A removable steel bar is stowed upright in a recess at the front of a surgical cart. This piece holds the bar's lower end off the recess floor and takes the knob that clamps it.

From the recess floor outward: the floor is 3 mm ABS, about 30 mm wide between its walls, and can be drilled and reached from behind. The bar ends in a round eye, 30 mm in diameter and 22 thick, with a 6.6 mm hole. The eye's near face must lie 16 mm off the floor. A wing knob with an M6 stud, 30 mm long, passes through the eye.

The bar weighs about 0.4 kg, and a clip higher up steadies it. Staff unscrew the knob at every operation, and the recess is wiped with disinfectant. One per cart, 120 carts a year.

The knob sets the main feature. With 22 mm of its stud in the eye, 8 mm is left to hold, so I tap M6 right through the middle. That is more than one diameter of thread, and a through hole lets the tap clear its chips.

Disinfectant and daily unscrewing rule out plastic or painted steel. I turn the post from 304 bar and leave it bare.

Its height is the 16 mm between floor and eye. The diameter is 22 mm: it fits the recess floor, gives the eye a broad seat, and leaves room for two M4 threads from below, 7 mm either side of the centre. Screws come through the shell from behind, so the front shows no heads, and two of them stop the post from turning when the knob is tightened. There is 2 mm of metal between each M4 thread and the M6, and 2 mm to the rim. The M4 holes are blind and stop short of the seat.

CAD program (CadQuery, mm):

```python
"""Bar post."""

import cadquery as cq

LEAD_IN = 0.5
PITCH = {4: 0.7}
DRILL_POINT = 0.3  # 118 degrees, times the diameter


def tapped(size, length):
    """A blind thread, drilled two pitches deeper."""
    drill = size - PITCH[size]
    depth = length + 2 * PITCH[size]
    return (
        cq.Workplane("XZ")
        .polyline(
            [
                (0, -0.01),
                (size / 2, -0.01),
                (size / 2, length),
                (drill / 2, length),
                (drill / 2, depth),
                (0, depth + DRILL_POINT * drill),
            ]
        )
        .close()
        .revolve(360, (0, 0), (0, 1))
    )


BAR_EYE = (30, 22)
BAR_POST_SCREWS = (-7, 7)
BAR_STAND = 27  # from the recess's floor to the bar's axis

top = BAR_STAND - BAR_EYE[1] / 2

post = (
    cq.Workplane("XY")
    .circle(11)
    .extrude(top)
    .faces("|Z")
    .edges()
    .chamfer(LEAD_IN)
    .faces(">Z")
    .workplane()
    .hole(6)
)

for y in BAR_POST_SCREWS:
    post = post.cut(tapped(4, 10).translate((0, y, 0)))

result = post
```
